Five mirrors steer the light in a fluorescence spectrophotometer. A technician trims each one's tilt once, and it must then stay put when the instrument is carried about. One mount shall suit all five: 1,500 a year.

Sizes in mm; the datum is on the seat, under the mirror's front rim.

- Mirrors: glass, 40 diameter, 6 thick, about 18 g, bonded by the back. Centre 24 above the seat for four, 30 for one.
- Seat: flat, with an M4 screw from below, 16.5 behind the datum.
- Two 3 mm pins stand 5 to 6 high beside the mount, 12 and 21 behind the datum, their centres 9.5 off its middle line. They set its direction.
- Four mounts slide 1.5 either way along the pins for focusing before the screw is tightened.
- Tilt: a few milliradians up or down, adjusted from behind, then locked.
- Height available: 50.

A hinge with play would lose the setting in transport, so the mirror sits on a leaf that bends. Leaf, neck and foot are one piece of 6061-T6. A 5.2 mm slot, milled across the 16 mm width, parts the leaf from the back wall.

The leaf is 5 mm thick and narrows to a 2 mm neck below the mirror's bond. Two M3 screws, 37 mm above the seat, work against each other: one pushes the leaf, the other pulls it, and together they lock. They act about 18 mm above the neck, so a tenth of a turn tilts the mirror by 0.05/18 = 2.8 mrad. Over the neck's 2.8 mm straight length that costs 69,000 x 2 x 0.0028/(2 x 2.8) = 69 MPa, far below yield.

The leaf's bonding face runs from 23 to 42 mm high, so it lies behind the mirror at either centre height.

One flat side, 8 mm off the middle line, rests on the two pins and slides along them for focusing. The M4 thread in the foot is blind and ends below the slot.

The part in CadQuery (millimetres):

```python
"""Mirror mount."""

import cadquery as cq

GLASS_T = 6
MOUNT_W, MOUNT_SCREW = 16, (16.5, 0, 0)
PUSH, PULL = (-4, 37), (4, 37)  # two screws tilt the mirror either way, and lock each other


def rod(place, d, x, depth):
    """A cutter along x, from its mouth at x into the metal."""
    return cq.Workplane("YZ", origin=(x, 0, 0)).center(*place).circle(d / 2).extrude(-depth)


def mount_screw():
    """The M4 tapped hole, with its core down to the drill's point."""
    d, depth, pitch = 4, 9.5, 0.7
    r, floor = (d - pitch) / 2, depth + 2 * pitch
    point = (
        cq.Workplane("XZ", origin=MOUNT_SCREW)
        .polyline([(0, 0), (r, 0), (r, floor), (0, floor + 0.6 * r)])
        .close()
        .revolve(360, (0, 0), (0, 1))
    )
    return cq.Workplane("XY", origin=MOUNT_SCREW).circle(d / 2).extrude(depth).union(point)


def mount_body():
    """The mirror is bonded to a leaf that the screws flex to trim its tilt."""
    slot = (
        cq.Workplane("XZ")
        .center(13.6, 40)
        .slot2D(50, 5.2, 90)
        .extrude(MOUNT_W, both=True)
    )
    return (
        cq.Workplane("XZ")
        .polyline([(9, 0), (24, 0), (24, 42), (GLASS_T, 42), (GLASS_T, 23), (9, 23)])
        .close()
        .extrude(MOUNT_W / 2, both=True)
        .edges(cq.selectors.NearestToPointSelector((9, 0, 23)))
        .fillet(2.6)
        .cut(slot)
    )


mount = (
    mount_body()
    .cut(mount_screw())
    .cut(rod(PUSH, 3, 24, 8))
    .cut(rod(PULL, 3.4, 24, 8))
    .cut(rod(PULL, 3, 11, 5))
)

result = mount
```
